- Guides small steel balls round the half-turn at the end of a recirculating ball guide. Each slide has two circuits with two ends each, left and right handed: 12,000 pieces a year.
- Datum: the turn's centre, at mid-height; x towards the rail, y away from the circuit.
- Balls: 1.588 mm, on a path of 1.8 mm radius.
- Pocket in a hardened steel table: 1.8 mm deep from the closing plate's seat, from y 0 to 8.2, inner wall at x -4.0, only 1.5 mm high, with 0.8 mm corner radii, open towards the rail.
- Boss in the pocket: 3 mm across, at (-0.6, 5), full height.
- Rail wall: passes at x 2.1.
- Steel band: 0.3 mm thick, curls round the outside of the balls at 2.7 mm radius, up to 145° from the x axis. Its end needs a seat.
- A flat plate closes the pocket and must seat on the steel.
- Greased, dry air. It must stay put before the plate is on.

Balls slide and knock here all day, so I choose acetal: slippery, tough, and easily moulded this small. The piece is the same above and below its mid-plane. Turned over, it fits the opposite hand, and one mould makes all 12,000.

It is 1.75 mm high in a 1.8 mm pocket, so the closing plate clamps on steel and never on plastic. The ball wall has a 2.7 mm radius, which leaves a ball about 0.1 mm. Outside that a step, as deep as the band is thick, takes the band's end, so that steel and plastic form one smooth wall.

A round press fit would need a tight tolerance on a moulded hole. Instead the hole is a hexagon, 2.91 mm across its flats, and the 3 mm boss crushes the six flats a little. The long inner side lies 0.02 mm from the pocket's wall and keeps the cap from turning. The outer face stops at x 1.85, 0.25 mm short of the rail.

The model, in CadQuery:

```python
"""Turning cap. Seats one end of a ball band, and leads the balls from it into the return passage. It is pressed on its boss, and the pocket's wall keeps it square.

Its origin is the turn's centre; either face may lie up. Here y runs towards the circuit, against the brief's y, so the boss is at y -5."""

from math import cos, degrees, pi
import cadquery as cq

CLOSE = 0.02  # the whole clearance of a key or seat that must not shift
PLAY = 0.05  # the cap's whole clearance in height
FIT = 0.1  # on each side of a moulding or magnet that is located
BALL_X = 22.5
ROW_L, TURN_R = 25, 1.8
PASSAGE_W = 1.8  # the return passage is as high as it is wide
TURN_X = BALL_X - TURN_R
TURN_WALL_R = TURN_R + PASSAGE_W / 2
BOSS_X, BOSS_PITCH = 20.1, 35
BOSS_D = 3
POCKET_X, POCKET_L, POCKET_R = 16.7, 8.2, 0.8  # the turning caps' pockets, as deep as the passage
CAP_X, CAP_CORNER_R, CAP_CHAMFER = 22.55, 0.5, 0.2
CAP_T = PASSAGE_W - PLAY  # so that the retainer always seats on steel
CAP_TIP = 2.6  # from the turn's centre to the end of the outer wall
CAP_PRESS = 0.09  # the cap's hole is a hexagon, so much smaller than its boss, which crushes the six flats
STRIP_T = 0.3
STRIP_WRAP = 145

inner, outer = POCKET_X + CLOSE - TURN_X, CAP_X - TURN_X
boss_x, boss_y = BOSS_X - TURN_X, (ROW_L - BOSS_PITCH) / 2

cap = (
    cq.Workplane("XY")
    .polyline([(inner, -FIT), (inner, FIT - POCKET_L), (outer, FIT - POCKET_L), (outer, -CAP_TIP), (0, -CAP_TIP), (0, -FIT)])
    .close()
    .extrude(CAP_T / 2, both=True)
)
cap = cap.edges("|Z").edges("<X").fillet(POCKET_R)
cap = cap.edges("|Z").edges(">X").edges("<Y").fillet(CAP_CORNER_R)

turn = cq.Workplane("XY").circle(TURN_WALL_R).extrude(CAP_T / 2, both=True)
strip = (
    cq.Workplane("XZ")
    .rect(TURN_WALL_R + STRIP_T, CAP_T, centered=(False, True))
    .revolve(STRIP_WRAP + degrees(FIT / TURN_WALL_R), (0, 0), (0, -1))
)
boss = (
    cq.Workplane("XY")
    .center(boss_x, boss_y)
    .polygon(6, (BOSS_D - CAP_PRESS) / cos(pi / 6))  # over the corners
    .extrude(CAP_T / 2, both=True)
)
cap = cap.cut(turn).cut(strip).cut(boss)

# both rims of the hexagon
rims = cq.selectors.BoxSelector(
    (boss_x - BOSS_D / 2, boss_y - BOSS_D / 2, -CAP_T),
    (boss_x + BOSS_D / 2, boss_y + BOSS_D / 2, CAP_T),
)
cap = cap.faces("<Z or >Z").edges(rims).chamfer(CAP_CHAMFER)

result = cap
```
